Design the first compound gear of a robot vacuum's wheel drive, of which 2,000,000 are needed a year. It turns on a fixed 3 mm steel pin between two faces 10.2 mm apart; measured from the inner face, an acetal motor pinion of 12 teeth, module 0.5, spans 1.1 to 5.7 mm at 15 mm centre distance, and on the other side an acetal gear of 52 teeth, module 0.6, spans 6.0 to 10.0 mm at 19.5 mm, with a pinion of 5.8 mm tip radius below it. The motor runs at 4,500 rpm, the torque on this gear peaks at 0.05 N m, and the case is greased and closed.

The centre distances settle the teeth: 48 at module 0.5 for the motor pinion, and 13 at module 0.6 for the next gear. The speed drops to 1,125 rpm. At the peak, the small pinion carries 0.05 / 0.0039 = 13 N. Over 4 mm of shared width that is about 21 MPa at the tooth root, which PA6 bears. Nylon also runs well and quietly against the acetal on both sides.

The large wheel is 3.6 mm wide, inside the motor pinion's span, and its tip clears the neighbour's pinion by 1.2 mm. A ring 1.4 mm deep is taken out of its inner face, which evens the wall. The gear is 9.8 mm long, so it has 0.4 mm of end play, and its 3.15 mm bore runs on the pin without a bush. Moulding makes both sets of teeth in one piece, with the gate on the end face, away from them.

CAD program (CadQuery, mm):

```python
"""First gear. Heights count from its own inner end, which lies 0.2 outward of the case's inner face when the end play is shared equally."""

from math import acos, cos, degrees, pi, radians, sin, sqrt
import cadquery as cq

LEAD = 0.2
BACKLASH = 0.12  # of the module
WHEEL_STAGES = ((0.8, 12, 42), (0.6, 13, 52), (0.5, 12, 48))  # module, pinion, wheel, from the axle to the motor
GEARS_IN, GEARS_STEP, GEARS_OUT = 132.6, 138.2, 142.4


def polar(radius, angle):
    return radius * cos(radians(angle)), radius * sin(radians(angle))


def gear(module, teeth, start, end):
    """An involute spur gear of 20 degrees, with a tooth on the x axis."""
    pitch = module * teeth / 2
    base, tip, root = pitch * cos(radians(20)), pitch + module, pitch - 1.25 * module
    involute = lambda radius: degrees(sqrt((radius / base) ** 2 - 1) - acos(base / radius))
    half = lambda radius: degrees((pi / 2 - BACKLASH) * module / 2 / pitch) + involute(pitch) - involute(max(radius, base))
    flank = (root, pitch - 0.15 * module, tip)
    outline = cq.Workplane("XY", origin=(0, 0, start)).moveTo(*polar(root, -half(root)))
    for k in range(teeth):
        at = 360 * k / teeth
        up, down = ([polar(radius, at + way * half(radius)) for radius in flank[::-way]] for way in (-1, 1))
        outline = outline.threePointArc(up[1], up[2]).lineTo(*down[0]).threePointArc(down[1], down[2])
        if k < teeth - 1:
            outline = outline.lineTo(*polar(root, at + 360 / teeth - half(root)))
    return outline.close().extrude(end - start)


step, width = GEARS_STEP - GEARS_IN, GEARS_OUT - GEARS_IN
wheel_module, _, wheel_teeth = WHEEL_STAGES[2]
pinion_module, pinion_teeth, _ = WHEEL_STAGES[1]

recess = cq.Workplane("XY", origin=(0, 0, 1.6)).circle(19 / 2).circle(7 / 2).extrude(3 - 1.6)

wheel = (
    gear(wheel_module, wheel_teeth, 1.6, step - 0.4)
    .union(cq.Workplane("XY").circle(6 / 2).extrude(step - 0.4))
    .union(gear(pinion_module, pinion_teeth, step - 0.4, width))
    .cut(recess)
    .cut(cq.Workplane("XY").circle(3.15 / 2).extrude(width))
)

# lead-in chamfer at the mouth of the bore
wheel = wheel.faces("<Z").edges(cq.selectors.RadiusNthSelector(0)).chamfer(LEAD)

result = wheel
```
